We need a shaft that carries the turn of a hand crank to the base of a toy robot arm and drives its worm wheel.

Positions run along the shaft from the wheel's axis, minus toward the crank. The wheel is acetal, 22 teeth, module 1, 5 mm thick, its axis 15 mm beside the shaft's. One shaft turn moves it one tooth, and the arm must not drive it back.

Bearings are walls about 2.4 mm thick with 6.8 mm bores, at −157, −13 and +13. All three are open below, where the shaft goes in: the one at −157 is a snap with a 6.3 mm mouth, and caps close the other two. Only the one at −157 can take end thrust.

A bevel gear has a 4.86 mm square hole from −173.5 to −165.5 and is held by a 2.2 mm tapping screw from its front.

Room round the axis: 12 mm radius before −163, 8 mm from there to −50, 5.9 mm behind that; a wall stands at +17.5.

The wheel slips at 0.6 N m. Yearly need: 100,000.

A single-start worm of module 1 and 4 mm pitch radius fits the 15 mm centre distance. Its 7° lead angle locks against the arm. I mould worm and shaft in one from PA6, which runs well on the acetal wheel.

At slip the wheel pushes the shaft endways with 0.6 / 0.011 = 55 N. Two 15 mm collars at the −157 bearing take that both ways.

A solid bar would sink in the mould, so the long run is a cross, 9 mm wide with 2.2 mm blades. It buckles at about 130 N, with moist nylon at 1,000 MPa and the worm's end held by two bearings. 

The 6.6 mm journals beside the worm are 7 and 4.5 mm long, because nylon swells and the shaft grows. In damp air PA6 grows about 1.2%, which moves the rear end by 171.5 × 0.012 = 2.1 mm. So the rear journal ends at +14.5, 3 mm before the wall; at +16 it would have only 1.5 mm, and jam. The cross moves 1.7 mm toward the bearing at −13, and the collars have 0.15 mm of play, so it ends at −16.5, 2.3 mm before that wall. A hole from the rear cores worm and journals. The front ends in a 4.8 mm square with a screw hole. The mould parts along the axis.

CAD program (CadQuery, mm):

```python
"""Worm shaft. Along x, from the worm wheel's axis, minus toward the crank."""

from math import pi, radians, tan
import cadquery as cq

DRAFT, FINE = 1, tan(radians(0.6))  # walls, in degrees; deep cores, as a slope
PILOT = 1.7
SIDES = (1, -1)
WHEEL_TEETH, MODULE, WORM_R = 22, 1, 4
SHAFT_X = -(WHEEL_TEETH * MODULE / 2 + WORM_R)
CRANK_AT = (SHAFT_X, -184.5)
BEVEL_TIP = 11
BEVEL_BACK = 19
JOURNAL, JOURNALS, SHAFT_CROSS, SHAFT_BLADE = 6.6, (-157, -13, 13), 9, 2.2  # the worm lies between the last two journals
STUB, STUB_END = 4.8, 11  # the square that drives the bevel gear; its end from the apex


def spun(profile):
    """A solid of revolution about x through (radius, place along the axis)."""
    return cq.Workplane("XY").polyline([(s, r) for r, s in profile]).close().revolve(360, (0, 0), (1, 0))


def twin(x0, x1, width, height):
    """A bar drafted to both sides of the parting."""
    return (
        cq.Workplane("XY", origin=((x0 + x1) / 2, 0, 0))
        .rect(x1 - x0, width)
        .extrude(height / 2, both=True, taper=DRAFT)
    )


lead, root, tip = pi * MODULE, WORM_R - 1.25 * MODULE, WORM_R + MODULE
half = lambda r: lead / 4 - 0.05 - (r - WORM_R) * tan(radians(20)) * 0.9
front, end, rear = CRANK_AT[1] + BEVEL_BACK + 0.3, CRANK_AT[1] + STUB_END, JOURNALS[2] + 1.5  # the rear leaves 3 mm to the wall, since damp moves it 2.1

shaft = cq.Workplane("XY")
for x0, x1 in ((front + 0.5, JOURNALS[0] - 2), (JOURNALS[0] + 2, JOURNALS[1] - 3.5)):  # the cross stays clear of the worm's bearing when the shaft grows
    shaft = shaft.union(twin(x0, x1, SHAFT_CROSS, SHAFT_BLADE))
    shaft = shaft.union(twin(x0, x1, SHAFT_BLADE, SHAFT_CROSS))

shaft = shaft.union(spun([(0, front - 0.15), (BEVEL_TIP - 0.5, front), (BEVEL_TIP - 0.5, front + 1.3), (0, front + 2.1)]))
stub = cq.Workplane("YZ", origin=(end, 0, 0)).rect(STUB, STUB).extrude(front - end).edges("|X").fillet(0.5)
shaft = shaft.union(stub)
pilot_r, pilot_end = PILOT / 2 + 4 * FINE, front + 0.4
shaft = shaft.cut(spun([(0, end), (pilot_r, end), (pilot_r - FINE * (pilot_end - end), pilot_end), (0, pilot_end)]))

for side in SIDES:  # thrust collars
    y = JOURNALS[0] + side * 1.35
    shaft = shaft.union(spun([(0, y), (7.5, y), (7.5, y + side * 1.2), (0, y + side * 1.4)]))
for y, back, on in zip(JOURNALS, (1.5, 4, 3), (1.5, 3, 1.5)):  # the worm's are long, since nylon swells
    shaft = shaft.union(spun([(0, y - back), (JOURNAL / 2, y - back), (JOURNAL / 2, y + on), (0, y + on)]))
for side in SIDES:
    pocket = cq.Workplane("XY", origin=(JOURNALS[0], 0, side * 4)).rect(1.2, 2.4).extrude(-side * 3.2, taper=DRAFT)
    shaft = shaft.cut(pocket)

shaft = shaft.union(spun([(0, JOURNALS[1]), (root, JOURNALS[1]), (root, JOURNALS[2]), (0, JOURNALS[2])]))
start = -2.5 * lead
helix = cq.Wire.makeHelix(lead, lead, WORM_R).moved(cq.Plane.named("YZ", (start, 0, 0)).location)
turn = (
    cq.Workplane("XY")
    .polyline([(start + s * half(r), r) for s, r in ((-1, root - 0.3), (1, root - 0.3), (1, tip), (-1, tip))])
    .close()
    .sweep(helix, isFrenet=True)
)
thread = cq.Workplane("XY").pushPoints([(k * lead, 0) for k in range(5)]).eachpoint(lambda at: turn.val().moved(at))
shaft = shaft.union(thread)
shaft = shaft.cut(spun([(0, JOURNALS[1] - 2), (1.3, JOURNALS[1] - 2), (1.65, rear), (0, rear)]))

result = shaft
```
